A radio modem rides inside a boat's hull, below a round hatch. Design the piece that fills the space between it and the hull's starboard side, and keeps it from shifting that way if the boat capsizes. A foam pad, pressed down by the hatch's lid, holds the radio from above.

Datum: below the hatch's centre, on the inside of the bottom. The radio's side is 84.5 mm to starboard, from 20 to 62 mm up. The hull's inner side stands about 114 mm out at the bottom, 137 mm at 103 mm up and 135 mm under the deck, which is 157.6 mm up there, and 2 mm higher within 128 mm of the centre. The hatch ring's skirt hangs down to 155 mm at 107 mm radius. Its nearest nuts, on 9 mm washers, sit 45.5 mm fore and aft of the centre.

Everything goes in through the 208 mm hatch, after the hull is closed. Damp is likely. 300 a year, with no tooling money.

Fastenings are hard to reach inside a closed hull, so this piece holds itself by squeeze. Closed-cell polyethylene foam does that, takes up no water, and is routed from plank without tooling.

It stands 159.6 mm high, so the deck squeezes it by 2 mm along its outer edge, and just meets it further in. That holds it in a capsize. The outer side follows the hull. The inner face is upright against the radio, 84.5 mm from the centreline, up to about 107 mm.

Above that it leans outward to 112 mm, which clears the hatch ring's skirt by about 2 mm. The length, 75 mm, is one thickness of plank and fits between the ring's nuts with 3.5 mm to spare at each end. At 75 mm by about 53 mm in plan, the piece drops straight through the hatch and is then pushed sideways into place, with its top squeezed down by about 5 mm to pass under the skirt.

The part in FreeCAD (millimetres):

```python
"""Liner side.

The piece lies on its end: x runs to starboard from the centreline, y up from the outside of the hull's bottom,
3.2 mm below the brief's datum, and z aft from the piece's forward face, 37.5 mm ahead of the hatch's centre.
"""

import math
import FreeCAD as App
import Part
from FreeCAD import Vector

WALL = 3.2
EDGE = 9  # reach of the rounding along a hull's edges
END_R = 7  # round the transoms and the tips of the bows
DRAFT = 1.5
DECK = 150  # the deck's height amidships, forward of AFT_STEP
STERN = -472
BOW = 738
HULL_LINES = [(STERN, 129, 0.81, 0), (-350, 138, 0.83, 0), (-200, 143, 0.85, 0), (0, 141, 0.88, 0), (125, 135, 0.76, 0), (240, 125, 0.52, 5),
              (355, 113, 0.38, 16), (450, 101, 0.30, 30), (550, 82, 0.26, 52), (650, 54, 0.26, 78), (700, 33, 0.32, 92), (BOW, 0, 0.5, 104)]
HULL_KNUCKLE = (110, 0.012)  # height at x = 0, rise forward
AFT_DECK, AFT_STEP = 164, (-238, -214)
CROWN_R, CROWN_FROM, FOREDECK_FALL = 560, (135, 205), 0.018
LID_X = -301
BATTERY = (151, 65, 94)
RADIO = (185, 52, 42)
BLOCK_T = 75
DECK_GRIP = 2
SHOULDER, SIDE_TOP_Y = (75, 110), 112  # the side pieces lean out to clear the hatch ring
BAY_Y = (-BATTERY[1] / 2 - RADIO[1], BATTERY[1] / 2)


def faired(rows, x):
    """The values at x on smooth curves that pass through the rows and never overshoot them."""
    k = min(max(sum(r[0] <= x for r in rows) - 1, 0), len(rows) - 2)
    run = rows[k + 1][0] - rows[k][0]
    t, values = (x - rows[k][0]) / run, []
    for i in range(1, len(rows[0])):
        rates = [(b[i] - a[i]) / (b[0] - a[0]) for a, b in zip(rows, rows[1:])]
        slopes = [rates[0], *(2 * p * q / (p + q) if p * q > 0 else 0 for p, q in zip(rates, rates[1:])), rates[-1]]
        values.append((1 - t) ** 2 * ((1 + 2 * t) * rows[k][i] + t * run * slopes[k]) + t * t * ((3 - 2 * t) * rows[k + 1][i] + (t - 1) * run * slopes[k + 1]))
    return values


def ramp(x, span):
    """Rises smoothly from 0 to 1 over the span."""
    t = min(max((x - span[0]) / (span[1] - span[0]), 0), 1)
    return t * t * (3 - 2 * t)


def closing(distance):
    """How far the rounding of an end has drawn in at that distance from it."""
    return END_R - math.sqrt(END_R ** 2 - max(END_R - distance, 0) ** 2)


def lines_at(lines, x):
    """Half-breadth, chine and keel. Fairing the square of the breadth gives the bow its round tip."""
    square, share, keel, *more = faired([(r[0], r[1] ** 2, *r[2:]) for r in lines], x)
    half = math.sqrt(square)
    return half - closing(x - STERN), half * share - closing(x - STERN), keel + closing(x - STERN) + closing(lines[-1][0] - x), *more


def hull_corners(x):
    """Port corners of the centre hull's section, from the chine up: y, z, and the reach of the rounding before and after."""
    half, chine, keel = lines_at(HULL_LINES, x)
    knuckle = HULL_KNUCKLE[0] + HULL_KNUCKLE[1] * x
    fore, step = ramp(x, CROWN_FROM), ramp(x, AFT_STEP)
    deck = AFT_DECK + (DECK - AFT_DECK) * step - FOREDECK_FALL * fore * (x - CROWN_FROM[0]) - closing(x - STERN) - closing(BOW - x)
    crown = fore * half ** 2 / (2 * CROWN_R)
    edge = half * (1 - math.tan(math.radians(DRAFT)) * (deck - knuckle) / HULL_LINES[0][1])
    reach = EDGE - closing(x - STERN)
    return [(chine, keel, reach, reach), (half, knuckle, 3, 3), (edge, deck - crown, reach, reach), (0, deck + crown / 4, half, half)]


def plan(corners):
    """A face from corners (x, y, radius)."""
    points = [Vector(x, y, 0) for x, y, _ in corners]
    bends = []  # start, middle and end of each corner's arc
    for i, (_, _, radius) in enumerate(corners):
        corner = points[i]
        before = (points[i - 1] - corner).normalize()
        after = (points[(i + 1) % len(points)] - corner).normalize()
        angle = before.getAngle(after) / 2
        setback = radius / math.tan(angle)
        inward = (before + after).normalize()
        bends.append((corner + before * setback, corner + inward * (radius / math.sin(angle) - radius), corner + after * setback))
    edges = []
    for i, (start, middle, end) in enumerate(bends):
        edges.append(Part.LineSegment(bends[i - 1][2], start).toShape())
        if corners[i][2]:
            edges.append(Part.Arc(start, middle, end).toShape())
    return Part.Face(Part.Wire(edges))


def hull_side():
    """The inside of the hull beside the hatch, from the bottom up and in along the deck: y, z and corner radius."""
    (chine, *_), (half, knuckle, *_), (edge, *_), _ = hull_corners(LID_X)
    top = AFT_DECK - WALL + DECK_GRIP
    return [(round(chine - WALL + 1), WALL, 6), (round(half - WALL), round(knuckle), 0), (round(edge - WALL), top, 6), (SIDE_TOP_Y, top, 0)]


def liner_side_outline():
    return plan([(-BAY_Y[0], WALL, 0), *hull_side(), (-BAY_Y[0], SHOULDER[1], 0)])


outline = liner_side_outline()
thickness = BLOCK_T

result = outline.extrude(Vector(0, 0, thickness))
Part.show(result)
```
